Three coil leads have to be joined into a star point, from which the customer takes the neutral. The neutral may carry the full line current, 1,155 A, continuously.

x runs along the row from the middle coil's centre, and heights are from the line of the bolts. The leads are upright copper bars, 82.55 wide, centred at x = -490, 0 and 490. Their rear faces lie in one plane, and each has two 13.5 holes 20 either side of its centre. They end 25 above the bolt line. An earthing pad shares the bolts at x = 490.

The customer's neutral conductor bolts on at the left, at x = -640 and -600, to DIN 43673 bar end 50, whose first hole is 20 from the end. Indoor air, bare joints, opened rarely. We make 300 transformers a year, with one of these in each.

All the joints lie in one plane and on one line, so a straight flat copper bar does the job: stock sawn to length, drilled in a jig and tinned to keep the joints sound.

The nearest stock to the 50 bar end is 50.8 wide. At 9.53 thick it has 484 mm² and carries 1,155 A at 2.4 A/mm². Across a hole 355 mm² remains, which is 3.3 A/mm², but only locally and beside the overlapping joint.

The left end is at x = -660, 20 past the customer's first hole. The right end stops at 531.3, level with the last lead's edge, because nothing connects beyond it. That makes 1,191 in all. Eight 13.5 holes lie on the centre line: two for the customer and two for each lead. Two bolts a lead press the overlap evenly and stop the bar from turning.

The model, in OpenSCAD:

```openscad
// Neutral bar.

$fn = 96;

INCH = 25.4;
SIDES = [-1, 1];
CLEAR_12 = 13.5;  // clearance hole for M12
PITCH = 490;
PHASE_X = [-PITCH, 0, PITCH];
BAR_W = 3.25 * INCH;  // the next stock busbar over 80
BAR_HOLES = 40;
BAR_EDGE = 20;
NEUTRAL_W = 2 * INCH;
NEUTRAL_T = 3 * INCH / 8;
NEUTRAL_X = [-660, PITCH + BAR_W / 2];
STAR_BOLT_X = [for (x = PHASE_X, s = SIDES) x + s * BAR_HOLES / 2];
NEUTRAL_PAD_X = [for (k = [0, 1]) NEUTRAL_X[0] + BAR_EDGE + k * BAR_HOLES];  // bar end 50, DIN 43673

module bar() {
    linear_extrude(NEUTRAL_T)
        difference() {
            translate([NEUTRAL_X[0], -NEUTRAL_W / 2])
                square([NEUTRAL_X[1] - NEUTRAL_X[0], NEUTRAL_W]);
            for (x = concat(NEUTRAL_PAD_X, STAR_BOLT_X))
                translate([x, 0])
                    circle(d = CLEAR_12);
        }
}

bar();
```
